Left wall of a 55 kg drive's case, visible in a cabinet. Positions are depth behind the covers' face / height above the lower edge, in mm; the case ends at 300 / 618.

Neighbours' flanges lie inside it, with 4.1 holes at:
- back 288, deck 174 / 75, 230, 385, 535
- top 35, 150, 265 / 606
- fan shelf, air guide, inlet guard 205, 257 / 555.5, 352, 60
- entry plate 35, 135 / 17
- wire chute 30, 70 / 114, 204

Steel covers 1.2 thick close the front, with M4 screws 9 from the wall's outer face at heights 11, 226, 508, 610; the lower one folds back at 237, and the upper one starts at 476 on this side. A plastic cover wraps the corner from 239 to 470, 14 deep.

A cable cap with a 60 neck sits at 52 / 159. A sling hook needing 20 pulls 270 N at 135 / 575. Inserted parts pass 20 from the inner face. 2,000 a year.

Nearly every panel of the case is riveted to this wall, so one flat blank carries all 23 rivet holes and sets the panels' positions. It is laser-cut from 1.5 mm DC01 and bent, then powder-coated because it is seen. The nut holes and earthing seats stay bare.

The front edge folds inward as a seat for the steel covers, set back by their 1.2 mm. The seat reaches 18.5 mm from the inner face and leaves 1.5 mm for parts that go in from the front. Press-in M4 nuts take the cover screws. The lower seat stops at height 234, clear of the lower cover's fold.

For the plastic cover the corner is cut away 14.5 mm deep, which leaves 0.5 mm behind that cover and about 1 mm at its ends.

Above the 20 mm lifting hole stand 33 mm of sheet. The hook shears two such strips: 270 / (2 × 33 × 1.5) = 2.7 N/mm².

The model, in CadQuery:

```python
"""Left side."""

import cadquery as cq


def grid(xs, ys):
    return [(x, y) for y in ys for x in xs]


def row(count, pitch, middle=0):
    return [middle + (k - (count - 1) / 2) * pitch for k in range(count)]


CLINCH = {3: (4.2, 6.3, 1.5), 4: (5.4, 7.9, 2), 5: (6.4, 8.7, 2), 6: (8.7, 11, 4)}  # shank, across, high
RIVET_HOLE = 4.1
DEPTH = 300
SHEET = 1.5
COVER_T = 1.2
CASE_X, CASE_TOP = 230.5, 618  # 0.8 under the lips of the covers
INNER_TOP = CASE_TOP - SHEET
FRONT_LIP = 20
SEAT_TOP = INNER_TOP
DECK_Y = 162
GUARD_Z = 48
ENTRY_Z = 4
UPRIGHT_RIVET_Z = (75, 230, 385, 535)
BACK_RIVETS = grid([288], UPRIGHT_RIVET_Z)
DECK_RIVETS = grid([DECK_Y + 12], UPRIGHT_RIVET_Z)
TOP_RIVETS = grid([35, 150, 265], [CASE_TOP - 12])
GUARD_RIVETS = grid([205, 257], [GUARD_Z + 12])
ENTRY_RIVETS = grid([35, 135], [ENTRY_Z + 13])
LIFT_HOLE, LIFT_AT = 20, (135, 575)  # takes a sling hook
SIDE_CAP_AT = (52, 159)
SIDE_CAP_HOLE = 60
CHUTE_W = 74
CHUTE_FOOT = 16
CHUTE_RIVETS = grid((30, 70), row(2, CHUTE_W + CHUTE_FOOT, SIDE_CAP_AT[1]))
SEAM_Z = 238
SEAT_BREAK_Z = row(2, 8, SEAM_Z)
NOTCH_Z = 476
SEAT_X = 221.5
LEFT_SCREW_Z = (508, 610)
LOW_SCREW_Z = (11, 226)
LEFT_NUTS = grid([-SEAT_X], LOW_SCREW_Z + LEFT_SCREW_Z)
FAN_TOP = 608
FAN_T = 38
FAN_SEAT = 2.5
SHELF_Z = FAN_TOP - FAN_T - FAN_SEAT - SHEET
SHELF_RIVETS = grid([205, 257], [SHELF_Z - 10.5])
GUIDE_Z = 340
GUIDE_RIVETS = grid([205, 257], [GUIDE_Z + 12])
CONTROL_Z = 354.5
CONTROL = (187, 231)
SKIRT_Z = -14


def flange(start, end, height):
    """A flange up the front edge of the plate, its outside at COVER_T, with an inside bend radius of SHEET."""
    return (
        cq.Workplane("XZ", origin=(0, end, 0))
        .moveTo(COVER_T + 2.5 * SHEET, 0)
        .lineTo(COVER_T + 2 * SHEET, 0)
        .tangentArcPoint((COVER_T, 2 * SHEET), relative=False)
        .lineTo(COVER_T, height)
        .lineTo(COVER_T + SHEET, height)
        .lineTo(COVER_T + SHEET, 2 * SHEET)
        .tangentArcPoint((COVER_T + 2 * SHEET, SHEET), relative=False)
        .lineTo(COVER_T + 2.5 * SHEET, SHEET)
        .close()
        .extrude(end - start)
    )


low, high = row(2, CONTROL[1] + 2.5, CONTROL_Z)
rivets = (
    BACK_RIVETS + DECK_RIVETS + TOP_RIVETS + SHELF_RIVETS + GUARD_RIVETS + GUIDE_RIVETS + ENTRY_RIVETS + CHUTE_RIVETS
)

side = (
    cq.Workplane("XY")
    .moveTo(COVER_T + 2 * SHEET, 0)
    .rect(DEPTH - COVER_T - 2 * SHEET, CASE_TOP, centered=False)
    .extrude(SHEET)
)
side = side.pushPoints(rivets).circle(RIVET_HOLE / 2).cutBlind(SHEET)
side = side.pushPoints([LIFT_AT]).circle(LIFT_HOLE / 2).cutBlind(SHEET)
side = side.pushPoints([SIDE_CAP_AT]).circle(SIDE_CAP_HOLE / 2).cutBlind(SHEET)

# the control cover wraps this corner
notch = cq.Workplane("XY", origin=(0, low, 0)).box(0.5 - SKIRT_Z, high - low, SHEET, centered=False)
side = side.cut(notch)

side = (
    side.union(flange(0, SEAT_BREAK_Z[0], FRONT_LIP))
    .union(flange(high, SEAT_TOP, FRONT_LIP / 2))
    .union(flange(NOTCH_Z + 4, SEAT_TOP, FRONT_LIP))
)

nut_holes = (
    cq.Workplane("YZ")
    .pushPoints([(z, x + CASE_X) for x, z in LEFT_NUTS])
    .circle(CLINCH[4][0] / 2)
    .extrude(COVER_T + 2 * SHEET)
)
result = side.cut(nut_holes)
```
